A small indoor robot needs a low plate that ties the feet of three sensor brackets together and carries a floor sensor, without hiding the mechanism from visitors. Measured in mm from the robot's centre, front at −y, three wheel modules turn about axes at radius 58.5, at 0, 120 and 240° from the front. Each sweeps a 35 mm radius, and the plate is fitted last, from below, over them. The bracket feet above offer M3 threads at (±75.5,−48) and (12.5,77.5), and pilots for 2.9 mm tapping screws at (±72.5,−21) and (−14.5,74.5). Below, an M3 post at (0,94), with a 2 mm lead rising beside it at (12,92), pushes up with as much as 20 N when the robot rocks back. Nothing may reach beyond 105 mm from the centre. One is made a year.

The plate has to pass over fitted wheels and stay see-through, so I laser-cut it from 5 mm clear acrylic, 203.2 mm across. Closed holes round the wheel modules with 3 mm of clearance would leave a rim only 5 mm wide, which would snap. I open them to the edge as wells of 49.5 mm radius, centred 65 mm out. They clear the sweep by 8 mm at the nearest point.

The necks between wells are 13.6 mm wide. That is enough, because each of the three sectors hangs on its own bracket. Well tips are rounded to 1 mm.

The post stands 16.5 mm outside the rear bracket's M3 screw. Its 20 N bends a section about 68 mm wide: 6 x 330/(68 x 25) = 1.2 MPa, low for acrylic. All screw holes are 3.6 mm, which gives M3 screws room so that none wedges the brittle sheet. The sensor's lead has a 5 mm hole.

The part in build123d (millimetres):

```python
"""Lower deck."""

import math
from build123d import *

DECK_D, DECK_T = 203.2, 5
LOWER_Z = 55
LOWER_FACE = LOWER_Z + DECK_T
WELL_R, WELL_CIRCLE, WELL_TIP_R = 49.5, 65, 1
DECK_HOLE = 3.6
SWIVEL_ANGLES = (0, 120, 240)
BRACKET_L = 39
BRACKET_X, BRACKET_Y, BRACKET_SCREW_Y, BRACKET_PIN = 75.5, -55, 7, (3, 34)
REAR_BRACKET_Y = 77.5
LINE_POST_AT = (0, 94)
LINE_LEAD_AT = (12, 92)
LINE_LEAD_HOLE = 5


def polar(radius, angle, about=(0, 0)):
    return about[0] + radius * math.sin(math.radians(angle)), about[1] - radius * math.cos(math.radians(angle))


def spot(place, x=0, y=0, z=0):
    return tuple((place * Pos(x, y, z)).position)


BRACKETS = [Pos(-BRACKET_X, BRACKET_Y, LOWER_FACE), Pos(BRACKET_X, BRACKET_Y, LOWER_FACE), Pos(BRACKET_L / 2, REAR_BRACKET_Y, LOWER_FACE) * Rot(0, 0, 90)]
BRACKET_SIDES = (-1, 1, 1)
BRACKET_SCREWS = [spot(b, 0, BRACKET_SCREW_Y)[:2] for b in BRACKETS]
BRACKET_PINS = [spot(b, -side * BRACKET_PIN[0], BRACKET_PIN[1])[:2] for b, side in zip(BRACKETS, BRACKET_SIDES)]

with BuildPart() as deck:
    with BuildSketch() as plan:
        Circle(DECK_D / 2)
        with Locations(*[polar(WELL_CIRCLE, a) for a in SWIVEL_ANGLES]):
            Circle(WELL_R, mode=Mode.SUBTRACT)
        fillet([v for v in plan.vertices() if any(abs(math.dist((v.X, v.Y), polar(WELL_CIRCLE, a)) - WELL_R) < 0.01 for a in SWIVEL_ANGLES) and abs(math.hypot(v.X, v.Y) - DECK_D / 2) < 0.01], WELL_TIP_R)
        with Locations(*BRACKET_SCREWS, *BRACKET_PINS, LINE_POST_AT):
            Circle(DECK_HOLE / 2, mode=Mode.SUBTRACT)
        with Locations(LINE_LEAD_AT):
            Circle(LINE_LEAD_HOLE / 2, mode=Mode.SUBTRACT)
    extrude(amount=DECK_T)

result = deck.part
```
